A thumb stick on a toy's controller needs a part that joins the bought stick module to the thumb cap and hides the hole in the case. All sizes in mm from the stick's pivot, z up.

- Lever: 4 diameter with two flats 3 apart, from z 7.4 to its end at 12.3. The part is pushed on by hand and must not turn.
- Tilt: 25 degrees along each of two crossed axes; toward a corner, about 22 on both.
- Case: spherical inside, radius 15.6, with a rounded square opening 19.2 wide, corners 6.8. Cover the opening with either axis at full tilt.
- Module: all of it that the part swings past lies within a radius of 12.1. Round the lever, its frame's flat top is at z 4.1.
- Cap: sits at z 20.6 and has a peg 2.4 diameter and 4 long, cemented in with solvent.
- The thumb works against about 1 N.

Two a controller, 200,000 a year.

Solvent cement for the cap means a plastic that dissolves in it, so this is ABS, injection moulded.

The shell is part of a sphere about the pivot, so its gap to the case stays the same at any tilt. With a radius of 15.1 mm that gap is 0.5 mm, and the 1.2 mm wall leaves 13.9 mm inside, clear of the module. The rim reaches about 68 degrees from the stem. With one axis at 25 degrees it still overlaps the opening's far edge by half a millimetre in the middle, but by only 0.03 mm beside the rounded corners. Toward a corner it does not, and a gap of nearly 2 mm shows there. The 0.03 mm is used up by 0.2 degrees of play in the module, so the rim must grow from 27.6 to 28 mm across before the mould is made; that makes it 0.2 mm.

Inside, a post comes down to z 8 with a flatted socket 4.3 mm deep, 0.04 mm tight on the lever and chamfered at its mouth. The flats stop it turning. Outside, a 4.8 mm stem rises to the cap and has a 2.55 mm hole for the peg, deeper than the peg so that cement has somewhere to go.

The model, in CadQuery:

```python
"""Stick dome. Origin at the stick's pivot."""

import math
import cadquery as cq

PIN_DRAFT = 0.6
PRESS = 0.04  # interference of the socket on the lever, across its round and across its flats
LEAD_IN = 0.3
DOME_R = 15.1
DOME_WALL = 1.2
DOME_ANGLE = 68  # covers the opening with one axis at full tilt
DOME_RIM = 27.6
STEM_D = 4.8
STEM_TOP = 20.6
CAP_PEG = 2.4
LEVER_D = 4
LEVER_FLAT = 3
LEVER_TOP = 12.3


def cos(angle):
    return math.cos(math.radians(angle))


def tan(angle):
    return math.tan(math.radians(angle))


def pillar(d, z0, z1, draft):
    """A round post of diameter d at z0 that narrows by the draft toward z1."""
    height = abs(z1 - z0)
    post = cq.Solid.makeCone(
        d / 2, d / 2 - height * tan(draft), height, cq.Vector(0, 0, z0), cq.Vector(0, 0, z1 - z0)
    )
    return cq.Workplane(obj=post)


inner, foot, mouth = DOME_R - DOME_WALL, DOME_R * cos(DOME_ANGLE), 8

# fits the flats of the module's lever
r, y = (LEVER_D - PRESS) / 2, (LEVER_FLAT - PRESS) / 2
x = math.sqrt(r**2 - y**2)
socket = (
    cq.Workplane("XY", origin=(0, 0, mouth))
    .moveTo(-x, -y)
    .lineTo(x, -y)
    .threePointArc((r, 0), (x, y))
    .lineTo(-x, y)
    .threePointArc((-r, 0), (-x, -y))
    .close()
    .extrude(LEVER_TOP - mouth)
)

result = (
    cq.Workplane("XY")
    .sphere(DOME_R)
    .cut(cq.Workplane("XY").sphere(inner))
    .intersect(pillar(DOME_RIM, foot, DOME_R + 1, 1))
    .union(pillar(STEM_D, STEM_TOP, inner + 0.3, -0.7))
    .union(pillar(LEVER_D + 2.2, mouth, inner + 0.2, -1))
    .cut(pillar(CAP_PEG + 0.15, STEM_TOP, LEVER_TOP + 1.6, PIN_DRAFT))  # the cap is cemented into it
    .cut(socket)
    .edges(cq.selectors.BoxSelector((-2.5, -2.5, mouth - 0.1), (2.5, 2.5, mouth + 0.1), boundingbox=True))
    .chamfer(LEAD_IN)
)
```
